A small toy motor drives a crown gear at right angles, and this pinion sits on its shaft. There are two in each robot, so 400,000 a year.

Measure from the motor's front face. The shaft is 2.0 across and ends at 9.0; the motor's bearing boss ends at 1.6. Straight ahead of it, a gear on the cross shaft comes as near as 9.35. A larger one on that shaft turns beside the pinion, across from the crown; its face is 3.45 from the motor's axis. The crown has 28 teeth of module 0.5, which must turn 2.8 times slower than the motor. Its teeth lie from 5.15 to 6.05. Their tips are 2.05 from the motor's axis, and the gaps between them are 1.2 deep.

The motor runs at 7,600 rpm either way with 0.5 mN m, and gives 0.9 at most. The train is greased. The pinion must not slip or split on the shaft over the toy's life, and it should run quietly.

A ratio of 2.8 on 28 teeth sets 10 teeth of module 0.5. The load is tiny: 0.9 mN m at a 2.5 mm radius is 0.36 N on a tooth. So moulded acetal is strong enough, and it runs quieter than brass.

The real risk is the hub splitting. The bore is 1.97 for a 2.0 shaft, which is enough to grip without a key. Between bore and tooth root there is 0.9 of wall. The mould must fill it all round its bore at once, so that there is no weld line for the press to open.

Ten teeth would be undercut, so the profile is shifted outward by 0.25 module, and the roots are full rounds. The tips reach 3.05, which leaves 0.2 to the bottom of the crown's gaps; the roots at 1.9 leave 0.15 to its tips. On the other side, the pinion's tips clear the larger cross gear by 0.4.

It is 5.5 long and flush with the shaft's end. That covers the whole mesh, gives a long grip, and keeps 0.35 from the cross gear ahead. The bore has a lead-in at the motor's end, which goes on first.

The model, in build123d:

```python
"""Motor pinion. It is pressed on until it is flush with the shaft's end.

z = 0 is its end toward the motor, 3.5 from the motor's front face; z runs toward the shaft's end.
"""

import math
from collections import namedtuple
from itertools import pairwise
from build123d import *

LEAD_IN = 0.3
PRESS = 0.03  # on the diameter
PRESSURE_ANGLE, BACKLASH = 20, 0.06
Teeth = namedtuple("Teeth", "count module shift root form tip")  # the last three are radii; the root is a full round up to the form circle
MOTOR_TEETH = Teeth(10, 0.5, 0.25, 1.9, 2.36, 3.05)
MOTOR_SHAFT_D = 2
MOTOR_PINION = 5.5


def slope(degrees):
    return math.tan(math.radians(degrees))


def spun(*steps):
    """A solid of revolution about X from points (x, radius); its seam lies toward -Z."""
    outline = ((steps[0][0], 0), *steps, (steps[-1][0], 0))
    marks = [k for k, p in enumerate(outline) if len(p) == 2]
    points = [Vector(p[0], 0, -p[1]) for p in outline] * 2
    edges = [Edge.make_line(points[a], points[b]) if b == a + 1 else Edge.make_three_point_arc(*points[a:b + 1]) for a, b in pairwise([*marks, len(outline)])]
    return Solid.revolve(Face(Wire(edges)), 360, Axis.X)


def turned(*steps):
    """A solid of revolution about Z from points (z, radius)."""
    return spun(*steps).moved(Rot(0, -90, 0))


def bore(at, d, mouth, floor, draft=0.0):
    """A hole with a lead-in at its mouth; a draft narrows it toward its floor."""
    way, r = math.copysign(1, floor - mouth), d / 2
    steps = (mouth - way * 0.4, r + LEAD_IN + 0.05), (mouth - way * 0.05, r + LEAD_IN + 0.05), (mouth + way * LEAD_IN, r), (floor, r - abs(floor - mouth) * slope(draft))
    return turned(*steps).moved(Pos(*at))


def gear(teeth, phase=0.0):
    """An involute wheel's outline; phase is the first tooth's place, in pitches."""
    pitch_r, angle = teeth.module * teeth.count / 2, math.radians(PRESSURE_ANGLE)
    involute = lambda r: math.tan(a := math.acos(min(pitch_r * math.cos(angle) / r, 1))) - a
    half = lambda r: (teeth.module * (math.pi / 2 + 2 * teeth.shift * math.tan(angle)) - BACKLASH) / (2 * pitch_r) + involute(pitch_r) - involute(r)
    flank = teeth.form, (teeth.form + teeth.tip) / 2, teeth.tip
    spot = lambda k, r, side: Vector(r, 0).rotate(Axis.Z, math.degrees(2 * math.pi * (k + phase) / teeth.count + side * half(r)))
    edges = []
    for k in range(teeth.count):
        edges += [Edge.make_three_point_arc(*(spot(k, r, -1) for r in flank)), Edge.make_line(spot(k, teeth.tip, -1), spot(k, teeth.tip, 1)),
                  Edge.make_three_point_arc(*(spot(k, r, 1) for r in flank[::-1])), Edge.make_three_point_arc(spot(k, teeth.form, 1), spot(k + 0.5, teeth.root, 0), spot(k + 1, teeth.form, -1))]
    return Face(Wire(edges))


with BuildPart() as wheel:
    extrude(gear(MOTOR_TEETH), MOTOR_PINION)
    add(bore((0, 0), MOTOR_SHAFT_D - PRESS, 0, MOTOR_PINION), mode=Mode.SUBTRACT)

result = wheel.part
```
